- Closes the back of a handheld meter, houses its cells and hinges its dust cover.
- Datum: x centre line, y foot, z toward the face, in mm. Soft shell outside, its rear lip from z=-16.4 to -19; board's rear at z=6.2.
- Front half: meets at z=-1.5 with a 1.2 deep lip; 2.9 screws from behind at (±25, 13.5), (±36.3, 135.5). Its tongues fill the slots above the cover's pivots, down to z=-10.2, and shut them in.
- Three AA cells, up to 14.5x50.5, side by side from y=30. Contacts and spring add 6.5 to the length; each spring pushes 6 N. Contact plates are 0.5 thick, 12.5 high. At each end one links two cells and one serves a single cell; the single one has a solder tag, 3.5 wide, that rises 4.8 more toward the board.
- Door: 49.5x67.6x1.6 from y=23, flush; toes 6 wide at x=±14, clip 20 wide at the upper end.
- Cover: 4.4 pivots from x=±30.3 outward, 3.2 long, at y=155, z=-12.5; stops at 96°; 20 N pull.
- Port plate: 60 wide, 2 thick rim at y=147.5; 50 N inward.
- 20,000 a year, few mould slides.

The cells decide this part. I sink the bay from outside: 50.5 + 6.5 = 57 mm long, with 14.6 mm between its ribs for a 14.5 mm cell. Its roof is 1.6 mm thick and ends 4.7 mm short of the board. Slots 0.6 mm wide at both ends take the contact plates, with lugs in front to keep them upright.

It is an ABS moulding with a 2 mm back. Everything is drawn along the pull, so a two-plate mould does it. The cover's pivots sit at the ends of slots that open toward the front half: no slides, the cover simply drops in, and the front half's tongues shut its pivots in. The door's toes and clip hook into windows cut straight through the wall.

A rib 58 mm wide stands 2.4 mm proud of the back and stops the open cover. The screws sit in 6 mm wells, which keep them short and their heads below the surface. A tapered groove wedges the port plate as the screws close the case.

The part in FreeCAD (millimetres):

```python
"""Rear case."""

import FreeCAD as App
import Part
from FreeCAD import Vector
from math import radians, sqrt, tan

HEIGHT = 170
CROWN_R, FOOT_R = 360, 240
FLANK = [(35.3, -1), (46, 48.5), (41.2, 59), (41.2, 120), (48.7, 130.5), (44.8, 171)]  # half width and height of each corner
REAR = -19
SKIN = 2.8
NOTCH_Y, NOTCH_X, NOTCH_LEAN = 146.5, 29.4, 10.8
WALL, DRAFT, PLAY = 2, 1, 0.2
SPLIT, BACK = -1.5, -16.4
RIM, RIB, LIP_H = 2.4, 1.2, 1.2
DECK = 152.2
CASE_SCREWS = [(s * x, y) for x, y in ((25, 13.5), (36.3, 135.5)) for s in (-1, 1)]
SHANK_D = 3.2
WELL_D = 6
COVER_BACK = -15
CHEEK_X = 30.3
PIVOT_Y = 155
KNUCKLE_R = 2.5
PIVOT_D = 4.4
STOP_RIB, STOP_RIB_Y = (58, 1.6, 0.5), 151.1  # on the case's back, for the open cover
PIVOT_Z = COVER_BACK + KNUCKLE_R
PLATE_W = 60
PLATE_Y = 147.5
HATCH_W = 57
HATCH_RIM = 2
PLATE_RIM = 2
GROOVE_H = 2.8
WEDGE = 0.6
CELL_D = 14.3
CELL_PITCH = 15.8
BAY_Y0, BAY_L, BAY_Z, BAY_WALL, BAY_DRAFT = 30, 57, -0.1, 1.6, 0.5
BAY_W, BAY_Y1 = 3 * CELL_PITCH - RIB, BAY_Y0 + BAY_L
CONTACT_H = 12.5
TAG = (3.5, 4.8)
SLOT_T = 0.6
LUG = (3.8, 2)
DOOR_W, DOOR_Y0, DOOR_Y1, DOOR_T = 49.5, BAY_Y0 - 7, BAY_Y1 + 3.6, 1.6
TOE_XS = (-14, 14)
TOE_W = 6
CLIP_W = 20
CLIP_SPAN = 5.3


def straights(points, inset=0):
    """The straight sides along counterclockwise points, moved inwards: a point and the inward normal of each."""
    sides = []
    for (x0, y0), (x1, y1) in zip(points, points[1:]):
        normal = Vector(y0 - y1, x1 - x0, 0).normalize()
        sides.append((Vector(x0, y0, 0) + normal * inset, normal))
    return sides


def is_arc(side):
    """Arcs are given by centre and radius, straight sides by point and normal."""
    return not isinstance(side[1], Vector)


def inward(side, point):
    """The side's inward normal, seen from a point."""
    return (side[0] - point).normalize() if is_arc(side) else side[1]


def meet(a, b, r):
    """The point that lies r inside two successive sides, of which one may be an arc."""
    way = -1 if is_arc(a) else 1
    (point, normal), other = (b, a) if is_arc(a) else (a, b)
    along = Vector(normal.y, -normal.x, 0)
    point = point + normal * r
    if is_arc(other):
        centre, radius = other
        rise = (point - centre).dot(normal)
        return centre + normal * rise + along * (way * sqrt((radius - r) ** 2 - rise**2))
    anchor, facing = other
    return point + along * ((anchor + facing * r - point).dot(facing) / along.dot(facing))


def outline(sides, radii, z, shrink=0):
    """A wire at height z along the sides, with rounded corners (radius < 0: hollow), shrunk all round."""
    following = sides[1:] + sides[:1]
    corners = []
    for a, b, r in zip(sides, following, radii):
        centre = meet(a, b, r)
        n, m = inward(a, centre), inward(b, centre)
        corners.append([centre - way * (r - shrink) for way in (n, (n + m).normalize(), m)])
    edges = []
    for side, corner, after in zip(following, corners, corners[1:] + corners[:1]):
        edges.append(Part.Arc(*corner).toShape())
        start, end = corner[2], after[0]
        if is_arc(side):
            centre, radius = side
            top = centre + ((start - centre) + (end - centre)).normalize() * (radius - shrink)
            edges.append(Part.Arc(start, top, end).toShape())
        else:
            edges.append(Part.LineSegment(start, end).toShape())
    return Part.Wire(edges).translated(Vector(0, 0, z))


def prism(sketch, z0, z1, draft=DRAFT):
    """A sketch (sides and corner radii) raised from z0 to z1, narrowing by the draft."""
    sides, radii = sketch
    base = outline(sides, radii, z0)
    if draft == 0:
        return Part.Face(base).extrude(Vector(0, 0, z1 - z0))
    end = outline(sides, radii, z1, abs(z1 - z0) * tan(radians(draft)))
    return Part.makeLoft([base, end], True, True)


def rectangle(x, y, width, length):
    """The corners of a centred rectangle, back to the first."""
    x0, x1, y0, y1 = x - width / 2, x + width / 2, y - length / 2, y + length / 2
    return [(x0, y0), (x1, y0), (x1, y1), (x0, y1), (x0, y0)]


def rounded(size, grow=0, at=(0, 0)):
    """A rectangle of a width, height and corner radius, grown all round."""
    return straights(rectangle(*at, size[0] + 2 * grow, size[1] + 2 * grow)), [size[2] + grow] * 4


def screw_cones(d, z0, z1):
    """Cones on the case screws from z0 back to z1, widening by the draft."""
    h = z0 - z1
    return [
        Part.makeCone(d / 2, d / 2 + h * tan(radians(BAY_DRAFT)), h, Vector(x, y, z0), Vector(0, 0, -1))
        for x, y in CASE_SCREWS
    ]


def mirrored(half):
    return [*half, *[(-x, y) for x, y in reversed(half)]]


def case_outline(inset=0):
    """The meter's flared outline between the arcs of the foot and the top, less the room between the shoulders."""
    gap = SKIN + PLAY + inset
    deck = DECK - inset
    flank = straights(mirrored(FLANK), gap)
    notch = mirrored(
        [(NOTCH_X + PLAY + inset + (y - NOTCH_Y) * tan(radians(NOTCH_LEAN)), y) for y in (HEIGHT + 5, deck)]
    )
    crown = (Vector(0, HEIGHT - CROWN_R, 0), CROWN_R - gap)
    foot = (Vector(0, FOOT_R, 0), FOOT_R - gap)
    r = 3 - inset
    radii = [r, r, -r, -r, r, r, r, -(0.5 + inset)]  # from the foot up to the deck
    return [foot, *flank[:5], crown, *straights(notch), crown, *flank[6:]], radii + radii[::-1]


def edges_at(shape, z):
    """The edges that lie at height z."""
    return [e for e in shape.Edges if abs(e.CenterOfMass.z - z) < 0.01]


def case_half():
    """The rear tray, with the hatch and the groove for the port plate."""
    half = prism(case_outline(), SPLIT, BACK)
    half = half.makeFillet(1, edges_at(half, BACK))
    half = half.cut(prism(case_outline(RIM), SPLIT, floor))
    half = half.makeFillet(0.5, edges_at(half, floor))
    # the port plate's long edges taper, and wedge in a groove of the same section
    land_w = PLATE_W + PLAY + 2 * RIB
    land = Part.makeBox(land_w, PLATE_RIM + 2, GROOVE_H, Vector(-land_w / 2, PLATE_Y - 1, floor))
    groove_w = PLATE_W + PLAY
    section = [
        (PLATE_Y, SPLIT),
        (PLATE_Y, floor + GROOVE_H),
        (PLATE_Y + WEDGE, floor),
        (PLATE_Y + PLATE_RIM, floor),
        (PLATE_Y + PLATE_RIM, SPLIT),
        (PLATE_Y, SPLIT),
    ]
    groove = Part.Face(Part.makePolygon([Vector(-groove_w / 2, y, z) for y, z in section]))
    groove = groove.extrude(Vector(groove_w, 0, 0))
    hatch = prism(rounded((HATCH_W, 3 * WALL, 0.5), at=(0, DECK - WALL / 2)), SPLIT, floor + HATCH_RIM)
    return half.fuse(land).cut(groove).cut(hatch)


def pivot_slots():
    """Slots in the rear half's horns: the cover's pivots lie at their ends."""
    r = (PIVOT_D + PLAY) / 2
    section = [
        (PIVOT_Y - r, PIVOT_Z),
        (PIVOT_Y + r, PIVOT_Z),
        (PIVOT_Y + r + PLAY, SPLIT),
        (PIVOT_Y - r - PLAY, SPLIT),
        (PIVOT_Y - r, PIVOT_Z),
    ]
    slot = Part.Face(Part.makePolygon([Vector(CHEEK_X, y, z) for y, z in section]))
    slot = slot.extrude(Vector(2 * WALL, 0, 0))
    slot = slot.fuse(Part.makeCylinder(r, 2 * WALL, Vector(CHEEK_X, PIVOT_Y, PIVOT_Z), Vector(1, 0, 0)))
    return [slot, slot.mirror(Vector(0, 0, 0), Vector(1, 0, 0))]


def bay_block(depth, x, y, width, length, way=1):
    """A rectangle at the top of the bay, sunk to the back and widening (1) or narrowing (-1) by the draft."""
    grow = way * 2 * depth * tan(radians(BAY_DRAFT))
    top = [Vector(px, py, BAY_Z) for px, py in rectangle(x, y, width, length)]
    end = [Vector(px, py, BAY_Z - depth) for px, py in rectangle(x, y, width + grow, length + grow)]
    return Part.makeLoft([Part.makePolygon(top), Part.makePolygon(end)], True, True)


floor, middle = BACK + WALL, (0, BAY_Y0 + BAY_L / 2)
door = (DOOR_W, DOOR_Y1 - DOOR_Y0, 2)
door_middle = (0, (DOOR_Y0 + DOOR_Y1) / 2)

# rebate for the front half's lip
rebate = prism(case_outline(RIM - RIB - PLAY), SPLIT, SPLIT - LIP_H - PLAY, 0).common(
    Part.makeBox(HEIGHT, NOTCH_Y + PLAY, -BACK, Vector(-HEIGHT / 2, 0, BACK))
)

case = case_half().cut(rebate)
for slot in pivot_slots():
    case = case.cut(slot)
case = case.fuse(prism(rounded(STOP_RIB, at=(0, STOP_RIB_Y)), BACK + WALL / 2, REAR + PLAY))
case = case.fuse(prism(rounded(door, BAY_WALL, door_middle), floor, floor + RIB, 0))  # ledge
case = case.fuse(prism(rounded((BAY_W, BAY_L, 0.1), BAY_WALL, middle), BAY_Z + BAY_WALL, floor, -BAY_DRAFT))
case = case.fuse(screw_cones(WELL_D + 2 * (RIB + PLAY), SPLIT, floor))

# what the outside is hollowed by: door recess, bay and screw wells
case = case.cut(prism(rounded(door, PLAY, door_middle), BACK + DOOR_T, BACK, 0))
case = case.cut(bay_block(BAY_Z - BACK, *middle, BAY_W, BAY_L))
case = case.cut(screw_cones(WELL_D, SPLIT - WALL, BACK))
case = case.cut([Part.makeCylinder(SHANK_D / 2, WALL, Vector(x, y, SPLIT - WALL)) for x, y in CASE_SCREWS])

# ribs between the cells
case = case.fuse([bay_block(CELL_D / 2, s * CELL_PITCH / 2, middle[1], RIB, BAY_L / 2, -1) for s in (-1, 1)])

for end, y in ((1, BAY_Y0), (-1, BAY_Y1)):  # lugs and slots for the contacts
    lugs = [
        bay_block(CONTACT_H, x, y + end * (LUG[1] - 1) / 2, LUG[0], LUG[1] + 1, -1)
        for x in (0.4 - BAY_W / 2, -end * CELL_PITCH / 2, BAY_W / 2 - 0.4)
    ]
    slots = [
        bay_block(CONTACT_H, x * CELL_PITCH, y + end * SLOT_T / 2, cells * CELL_PITCH - RIB, SLOT_T)
        for x, cells in ((-end, 1), (end / 2, 2))
    ]
    tag_w = TAG[0] + 2 * PLAY
    tag = Part.makeBox(
        tag_w,
        RIB,
        2 * BAY_WALL,
        Vector(-end * CELL_PITCH - tag_w / 2, y + end * RIB / 2 - RIB / 2, BAY_Z - BAY_WALL),
    )
    case = case.fuse(lugs).cut(slots).cut(tag)

# windows for the door's toes and clip
windows = [
    Part.makeBox(TOE_W + 1, 5, WALL + RIB, Vector(x - (TOE_W + 1) / 2, DOOR_Y0 - PLAY, BACK)) for x in TOE_XS
]
windows.append(
    Part.makeBox(
        CLIP_W + 1, CLIP_SPAN + BAY_WALL, WALL + RIB, Vector(-(CLIP_W + 1) / 2, DOOR_Y1 - BAY_WALL, BACK)
    )
)
case = case.cut(windows)

result = case.removeSplitter()
Part.show(result)
```
